- Protects the front rim of a thermal camera's lens. It is the foremost point of a drone's camera pod, and the lowest when the camera looks straight down.
- Datum: the flat front face of the pod's nylon nose ring, on the lens axis.
- The upper part of that face, about 155° round the lens axis, belongs to a hood that lifts off. The bezel may be bonded only to the rest, and the lens slides into it from behind afterwards.
- The lens barrel is 30 mm across and stands 3 mm out of that face. Its metal rim is 3 wide; the glass inside must stay uncovered.
- A small colour camera sits flush in the same face. Its nearest edge is 17.35 below the lens axis, and it must not be covered.
- The pod has little room above the ground: nothing may stand more than 7 mm out of the face.
- Knocks from grit and handling, sun, up to 35 °C.
- 30 a year.

A ring that must fit a lens closely and take knocks is a lathe part, in 6061-T6.

The seat is 30.2 mm across and 3.5 deep, 0.5 more than the lens stands out. The ring lies flat on the nose and is bonded there over the lower 205°, with no glue on the hood. The lip is 2 thick, which makes the bezel 5.5 long and keeps it within the 7 allowed.

The lip needs that play in front of the lens. Sintered nylon can stray by 0.3, and in a seat only 3 deep a lens that stands out that much further would push the ring off its bond. Here it still has 0.2 to spare.

The mouth is 26 across. It covers 2 of the rim's 3 mm and leaves the glass free, and a 1 mm bevel opens it forwards.

The colour camera limits the outside: at 34 across, the ring passes its edge by 0.35. That leaves a wall of 1.9 round the lens. The outer front edge is bevelled by 1 as well, so it glances off what it meets.

The seat is turned in the first chucking, the front and its bevels in the second.

CAD program (CadQuery, mm):

```python
"""Lens bezel."""

import cadquery as cq

BOND = 0.2
LEAD_IN = 0.5
LENS_D = 30
BEZEL_D, BEZEL_L, BEZEL_MOUTH, BEZEL_LIP, BEZEL_BEVEL = 34, 5.5, 26, 2, 1  # the lip stands 0.5 clear of the lens


def half_section(*points):
    """An outline of (radius, height) points, to be revolved about z."""
    return cq.Workplane("XZ").polyline(points).close()


r, bore, mouth = BEZEL_D / 2, (LENS_D + BOND) / 2, BEZEL_MOUTH / 2
bezel = half_section(
    (bore + LEAD_IN, 0),
    (r, 0),
    (r, BEZEL_L - BEZEL_BEVEL),
    (r - BEZEL_BEVEL, BEZEL_L),
    (mouth + BEZEL_BEVEL, BEZEL_L),
    (mouth, BEZEL_L - BEZEL_BEVEL),
    (mouth, BEZEL_L - BEZEL_LIP),
    (bore, BEZEL_L - BEZEL_LIP),
    (bore, LEAD_IN),
).revolve(360, (0, 0, 0), (0, 1, 0))

result = bezel
```
